In an air-worked tool changer this piece carries six 15 mm locking balls, guides the cam that spreads them, and closes the lower end of an 80 mm cylinder at 7 bar. Taking the mating face as zero and the robot side as positive, the ball centres lie at −12 mm and slide between radii of 28.7 and 35.6 mm; the cam's 56.95 mm land travels up to +15 mm; a 35.94 mm rod passes through; the piston, whose skirt is 67 mm inside, must stop at +23 mm; the aluminium body offers a 106.5 mm recess 9 mm deep, then a step 85.5 mm across and 1.15 mm deep for a static O-ring of 82 × 1.5 mm, and from there to +15.5 mm its bore is 82 mm wide; and the nose enters a 75.7 mm ring in a room 27 mm deep. The balls pull it toward the tool with 18 kN in all and must not fall out when no tool is on; coolant mist; 1,200 a year.

The balls rub and press on their bores, so the collar is 420 stainless, turned, drilled, hardened to 55 HRC, and ground at cam bore, rim and seat.

The nose is 75.4 mm across and 24.3 mm long, with a 3 mm lead-in. Its 15.2 mm ball bores narrow to about 14.5 mm at the mouth: the balls stand 5.4 mm proud but cannot leave. They are cut through their mouths before hardening.

The 57 mm bore guides the cam with 0.05 mm of play. Above it a tower 65 mm across fits inside the piston's skirt. Its top at 23 mm is the piston's stop, and it holds the rod's O-ring. The tower's 36.3 mm bore stays clear of the rod, so within the collar only the cam's land is guided.

The 9 mm flange centres by its rim. Twelve M5 screws share 18 kN, 1.5 kN each. Four more threads jack the collar out for service.

The part in CadQuery (millimetres):

```python
"""Ball collar."""

import cadquery as cq
from math import radians, sin, tan

EDGE = 0.5  # lead-ins and broken edges
MOUTH = 0.3  # chamfer at small holes
LEAD = 1  # lead-in of pilots, press fits and threads
M5 = (5, 0.8, 4.2)
CLEAR_M5 = 5.5
BALL_D = 15
BALL_COUNT = 6
BALL_R, BALL_Z = 35.6, -12  # centre, fully out
BALL_BORE_D = 15.2
BALL_LIP_ANGLE, BALL_LIP_PLAY = 14, 0.05  # the mouth narrows to keep the ball, and the balls keep the cam
COLLAR_D, COLLAR_L, COLLAR_CHAMFER, COLLAR_BORE = 75.4, 24.3, 3, 57
COLLAR_ROOT = 0.5  # inside corners, against cracks in the quench
FLANGE_D = 106.5  # its rim centres the collar
FLANGE_T = 9
FLANGE_SCREW_R, FLANGE_SCREW_COUNT = 48.5, 12
FLANGE_CBORE_D, FLANGE_CBORE_L, FLANGE_NECK_W = 10, 5.3, 6
JACK_R, JACK_ANGLE, JACK_COUNT = 49, 15, 4
SPIGOT_D, SPIGOT_TOP = 81.5, 10.5  # inner wall of the static ring's groove
GLAND_D, GLAND_BORE, GLAND_BOTTOM, GLAND_TOP = 65, 36.3, 17, 23  # the gland only seals, and stands clear of the rod
RUNOUT_DEPTH, RUNOUT_W = 0.6, 2  # for the wheel that grinds the collar's bore
ROD_D = 36
FIT = 0.04
ROD_GROOVE = (1.72, 2.65)
ROD_RING_Z = (GLAND_BOTTOM + GLAND_TOP - LEAD) / 2
BALL_LIP_R = BALL_R + (BALL_D / 2 + BALL_LIP_PLAY) / sin(radians(BALL_LIP_ANGLE)) - BALL_BORE_D / 2 / tan(radians(BALL_LIP_ANGLE))


def ring_of(tool, r, count, start=0):
    return (
        cq.Workplane("XY")
        .polarArray(r, start, 360, count)
        .eachpoint(lambda loc: tool.val().moved(loc))
    )


def section(points, rounds=()):
    """Half section through the axis from (r, z) corners; rounds lists (corner, radius)."""
    half = cq.Sketch().polygon([*points, points[0]])
    for corner, radius in rounds:
        nearest = cq.selectors.NearestToPointSelector((*corner, 0))
        half = half.reset().vertices(nearest).fillet(radius).reset()
    return half


def hole(*steps, mouth=MOUTH):
    """A stepped hole up from z = 0: (diameter, depth) steps and a chamfered mouth."""
    corners, bottom = [(0, 0), (steps[0][0] / 2 + mouth, 0)], mouth
    for d, depth in steps:
        corners += [(d / 2, bottom), (d / 2, depth)]
        bottom = depth
    corners.append((0, bottom))
    return cq.Workplane("XZ").polyline(corners).close().revolve(360, (0, 0, 0), (0, 1, 0))


def groove(r, depth, z, width):
    """Corners of a groove in a face of radius r, going up; a negative depth goes inward."""
    return [(r, z - width / 2), (r + depth, z - width / 2), (r + depth, z + width / 2), (r, z + width / 2)]


def make_collar():
    """Carries the balls, guides the cam and closes the cylinder from below. Its first ball lies on +x."""
    rim, spigot, gland = (FLANGE_D - FIT) / 2, SPIGOT_D / 2, GLAND_BORE / 2
    runout = groove(COLLAR_BORE / 2, RUNOUT_DEPTH, GLAND_BOTTOM - RUNOUT_W / 2, RUNOUT_W)[:3]
    rod_groove = groove(gland, ROD_D / 2 + ROD_GROOVE[0] - gland, ROD_RING_Z, ROD_GROOVE[1])
    roots = [(COLLAR_D / 2, 0), (GLAND_D / 2, SPIGOT_TOP), *runout[1:], *rod_groove[1:3]]
    outside = [
        (COLLAR_D / 2 - COLLAR_CHAMFER, -COLLAR_L), (COLLAR_D / 2, COLLAR_CHAMFER - COLLAR_L), (COLLAR_D / 2, 0),
        (rim - MOUTH, 0), (rim, MOUTH), (rim, FLANGE_T - EDGE), (rim - EDGE, FLANGE_T),
        (spigot, FLANGE_T), (spigot, SPIGOT_TOP - MOUTH), (spigot - MOUTH, SPIGOT_TOP),
        (GLAND_D / 2, SPIGOT_TOP), (GLAND_D / 2, GLAND_TOP - EDGE), (GLAND_D / 2 - EDGE, GLAND_TOP),
    ]
    inside = [
        (COLLAR_BORE / 2 + MOUTH, -COLLAR_L), (COLLAR_BORE / 2, MOUTH - COLLAR_L), *runout,
        (gland + MOUTH, GLAND_BOTTOM), (gland, GLAND_BOTTOM + MOUTH), *rod_groove,
        (gland, GLAND_TOP - LEAD), (gland + LEAD, GLAND_TOP),
    ]
    collar = (
        cq.Workplane("XZ")
        .placeSketch(section(outside + inside[::-1], [(corner, COLLAR_ROOT) for corner in roots]))
        .revolve(360, (0, 0, 0), (0, 1, 0))
    )

    # Ball bores, narrowing toward the mouth
    lip = COLLAR_D / 2 + 1 - BALL_LIP_R
    bore = (
        cq.Workplane("XY", origin=(0, 0, BALL_Z))
        .polyline([
            (-BALL_D, 0), (-BALL_D, BALL_BORE_D / 2), (0, BALL_BORE_D / 2),
            (lip, BALL_BORE_D / 2 - lip * tan(radians(BALL_LIP_ANGLE))), (lip, 0),
        ])
        .close()
        .revolve(360, (0, 0, 0), (1, 0, 0))
    )
    collar = collar.cut(ring_of(bore, BALL_LIP_R, BALL_COUNT))

    # Screw holes, their counterbores open to the rim, and jacking threads
    counterbore = (
        cq.Workplane("XY")
        .circle(FLANGE_CBORE_D / 2)
        .extrude(FLANGE_CBORE_L)
        .faces(">Z")
        .edges()
        .fillet(COLLAR_ROOT)
    )
    neck = (
        cq.Workplane("XY")
        .box(FLANGE_CBORE_D, FLANGE_NECK_W, FLANGE_CBORE_L, centered=(False, True, False))
        .faces(">Z")
        .edges("|X")
        .fillet(COLLAR_ROOT)
    )
    screw_hole = hole((FLANGE_CBORE_D, LEAD), (CLEAR_M5, FLANGE_T))
    for tool in (counterbore, neck, screw_hole):
        collar = collar.cut(ring_of(tool, FLANGE_SCREW_R, FLANGE_SCREW_COUNT))
    return collar.cut(ring_of(hole((M5[0], FLANGE_T)), JACK_R, JACK_COUNT, JACK_ANGLE))


result = make_collar()
```
